A customer plugs a motor flange into a gearhead and locks it with three radial pins, which arrive already started in the housing. Radii count from the gearhead's axis.
- Housing wall: acetal, from radius 9.27 to 11 mm, with a 0.95 mm hole for each pin.
- Flange: its surface lies at radius 9.17 mm, and its 1.1 mm holes end at radius 4.7 mm.
- As delivered, the pin grips in the wall but stays clear of the flange, which must pull out by hand.
- Locked, it is flush with the housing and reaches at least 2 mm into the flange.
- Driven on to the end of the hole, it must free the flange again.
- It holds a 70 g motor from sliding off; torque is taken elsewhere.
- Humid indoor air. 150,000 a year.

Two of these states fix the length. Flush at radius 11 and 2 mm deep in the flange, the pin must be at least 3.83 mm long. Resting on the end of its hole and wholly inside the flange, it may be 4.47 mm at most. I take 4.4 mm.

For delivery it is pressed 1.6 mm into the wall. Its tip then stops at radius 9.4, over 0.2 mm short of the flange, and 2.8 mm stands out to press on.

A diameter of 1 mm is 0.05 tight in the housing and loose in the flange, so the grip lies in the acetal. The leading end tapers to 0.7 mm over 0.3 mm, to find a hole that can't be seen; the other end has a 0.1 mm chamfer. Hard-drawn stainless wire doesn't rust and needs no plating. At this number the pins are formed from wire, with no turning.

The part in CadQuery (millimetres):

```python
"""Rear pin."""

import cadquery as cq

PIN_D = 1
REAR_PIN_L = 4.4  # a rear pin is parked in the sleeve's wall, 0.2 short of its flange; pressed flush it holds 2.6 deep
PIN_POINT_D, PIN_POINT_L, PIN_CHAMFER = 0.7, 0.3, 0.1


def pin_outline(length):
    """Half section of a plain housing pin, whose point, at z = 0, goes in first."""
    r, c = PIN_D / 2, PIN_CHAMFER
    return (0, 0), (PIN_POINT_D / 2, 0), (r, PIN_POINT_L), (r, length - c), (r - c, length), (0, length)


outline = pin_outline(REAR_PIN_L)

result = cq.Workplane("XZ").polyline(outline).close().revolve(360, (0, 0, 0), (0, 1, 0))
```
